- A link's hub turns on two taper bearings, 55 × 90 × 23, with their cups' backs facing each other.
- A 3 mm circlip (DIN 472, for 90 mm) sits in the hub's bore midway between them. This part fills the space from circlip to cup, one on each side.
- Hub bore: 89.94 mm. From the circlip's face, the cup's back stands at 24 mm.
- The circlip's lugs reach inward to about 76 mm across. The bearing's cage must not touch them.
- The parts carry the cups' thrust and stay put in grease.
- 1,600 a year.

A plain ring is enough, because the two cups push toward each other. Their thrust passes through ring, circlip and ring, and only the difference loads the circlip's groove.

I turn it from C45 tube to 90.02 mm outside, a press fit in the hub, and 24 mm long. That length also keeps the cage well away from the circlip's lugs.

The bore is 82 mm. This leaves a 4 mm wall, with about 590 mm² bearing on the cup's back inside its rounded corner, some 1.5 mm wide, and keeps the ring clear of the rollers. At 10 kN of thrust the pressure is 17 MPa. Small 0.3 mm chamfers keep the end faces broad.

CAD program (build123d, mm):

```python
"""Link support."""

from collections import namedtuple
from math import acos, atan2, cos, hypot, pi, radians, sin, tan
from build123d import *

def box(x0, x1, y0, y1, r=0):
    return [(x0 + r, y0 + r, r), (x1 - r, y0 + r, r), (x1 - r, y1 - r, r), (x0 + r, y1 - r, r)]


def centred(a, b, r=0):
    return box(-a / 2, a / 2, -b / 2, b / 2, r)


LEAD_IN = 0.8
TIGHT = 0.02
PIPE_D = 9.728  # ISO 7, R 1/8
PITCH = {3: 0.5, 4: 0.7, 5: 0.8, 6: 1, 8: 1.25, PIPE_D: 0.907, 10: 1.5, 12: 1.75, 14: 2, 16: 2, 20: 1.5, 24: 3}
Bearing = namedtuple("Bearing", "name bore outside wide cup", defaults=(0,))  # cup: the width of a taper bearing's outer ring
LINK_BEARING = Bearing("taper roller bearing 32011 X", 55, 90, 23, 17.5)
LINK_SUPPORT_L = 24
Turned = namedtuple("Turned", "start outside inside threads grooves edge", defaults=((), (), (), LEAD_IN))
LINK_SUPPORT = Turned(0, [(LINK_BEARING.outside + TIGHT, LINK_SUPPORT_L)], [(82, LINK_SUPPORT_L)], edge=0.3)


def each(places, piece):
    return [p * piece for p in places]


HERE = Location()
SEATS = ("seat", "bore", "pilot")


def tap_drill(d):
    return round(d - PITCH[d] + 0.001, 1)


def drilled_depth(cut):
    return cut.depth + (3 * PITCH[cut.d] if cut.kind == "tap" else 2 if cut.kind == "ream" else 0)


def outline(corners):
    """The face inside a line drawn taut round the corners."""
    pairs = list(zip(corners, corners[1:] + corners[:1]))
    normals = [atan2(b[1] - a[1], b[0] - a[0]) - acos((a[2] - b[2]) / hypot(b[0] - a[0], b[1] - a[1])) for a, b in pairs]
    rim = lambda c, n: (c[0] + c[2] * cos(n), c[1] + c[2] * sin(n))
    with BuildSketch() as sketch:
        with BuildLine():
            for (a, b), n, following in zip(pairs, normals, normals[1:] + normals[:1]):
                Line(rim(a, n), rim(b, n))
                if b[2]:
                    sweep_angle = (following - n) % (2 * pi) - (2 * pi if b[2] < 0 else 0)
                    ThreePointArc(rim(b, n), rim(b, n + sweep_angle / 2), rim(b, following))
        make_face()
    return sketch.face()


def prism(corners, plane, start, end, draft=0, edge=0):
    """An outline extruded along the plane's normal, narrowing by draft toward its end, where its edge is rounded."""
    way = plane.z_dir * (1 if end > start else -1)
    face = plane.offset(start) * outline(corners)
    with BuildPart() as part:
        extrude(face if face.normal_at().dot(way) > 0 else -face, abs(end - start), taper=draft)
        if edge:
            fillet(part.faces().sort_by(Axis((0, 0, 0), way))[-1].edges(), edge)
    return part.part


def revolved(profile):
    """The solid that a profile of (radius, z) sweeps about z."""
    with BuildPart() as part:
        with BuildSketch(Plane.XZ):
            Polygon(*[p for p, before in zip(profile, profile[-1:] + profile) if p != before], align=None)
        revolve(axis=Axis.Z)
    return part.part


def spun(profile, places=(HERE,), mode=Mode.ADD):
    add(each(places, revolved(profile)), mode=mode)


def ring(bore, outside, z0, z1, mode=Mode.ADD):
    spun([(bore / 2, z0), (outside / 2, z0), (outside / 2, z1), (bore / 2, z1)], mode=mode)


def machine(cuts):
    """Takes faces, seats and holes out of the piece."""
    rooms = []
    for cut in cuts:
        if cut.kind == "pad":
            rooms += each(cut.places, prism(centred(*cut.d), Plane.XY, 0, cut.depth))
            continue
        r, low = cut.d / 2, -cut.depth
        if cut.kind == "face":
            profile = [(0, 0), (r, 0), (r, cut.depth), (0, cut.depth)]
        elif cut.kind == "cone":
            profile = [(0, low), (r, low), (r + cut.depth * tan(radians(30)), 0), (0, 0)]
        elif cut.kind in SEATS:
            profile = [(0, low), (r, low), (r, -LEAD_IN), (r + LEAD_IN, 0), (0, 0)]
        elif cut.kind == "groove":
            profile = [(0, low), (r, low), (r, -cut.rough), (0, -cut.rough)]
        elif cut.kind == "spigot":
            profile = [(r, low), (cut.rough / 2, low), (cut.rough / 2, 0), (r - LEAD_IN, 0), (r, -LEAD_IN)]
        elif cut.kind == "track":
            profile = [(cut.rough / 2, low), (r, low), (r, 0), (cut.rough / 2, 0)]
        elif cut.kind == "countersunk":
            profile = [(0, low), (r, low), (r, r - cut.rough / 2), (cut.rough / 2, 0), (0, 0)]
        elif cut.kind in ("sink", "counterbore"):
            profile = [(0, low), (r, low), (r, 0), (0, 0)]
        else:
            core, end = {"tap": tap_drill(cut.d) / 2 if cut.kind == "tap" else 0, "ream": r, "drill": r}[cut.kind], -drilled_depth(cut)
            profile = [(0, end - core / tan(radians(59))), (core, end), (core, low), (r, low), (r, 0), (0, 0)]
        rooms += each(cut.places, revolved(profile))
    add(rooms, mode=Mode.SUBTRACT)


def stepped(start, steps, edge, outside):
    """The line (radius, z) along steps of a turned piece, with a chamfer on each edge that stands out."""
    sign, line = (1 if outside else -1), []
    for k, (d, end) in enumerate(steps):
        begin = steps[k - 1][1] if k else start
        proud = [d > 0 and (j in (-1, len(steps)) or sign * (d - steps[j][0]) > 3 * edge) for j in (k - 1, k + 1)]
        line += [(d / 2 - sign * edge, begin), (d / 2, begin + edge)] if proud[0] else [(d / 2, begin)]
        line += [(d / 2, end - edge), (d / 2 - sign * edge, end)] if proud[1] else [(d / 2, end)]
    return line


def turn(piece):
    """Revolves a turned piece and cuts its grooves."""
    inside = piece.inside or [(0, piece.outside[-1][1])]
    spun(stepped(piece.start, piece.outside, piece.edge, True) + stepped(piece.start, inside, piece.edge, False)[::-1])
    for d, z0, z1, outside in piece.grooves:
        ring(*((d, d + 8) if outside else (0, d)), z0, z1, Mode.SUBTRACT)


sizes = LINK_SUPPORT
cuts = ()

with BuildPart() as part:
    turn(sizes)
    if cuts:
        machine(cuts)

result = part.part
```
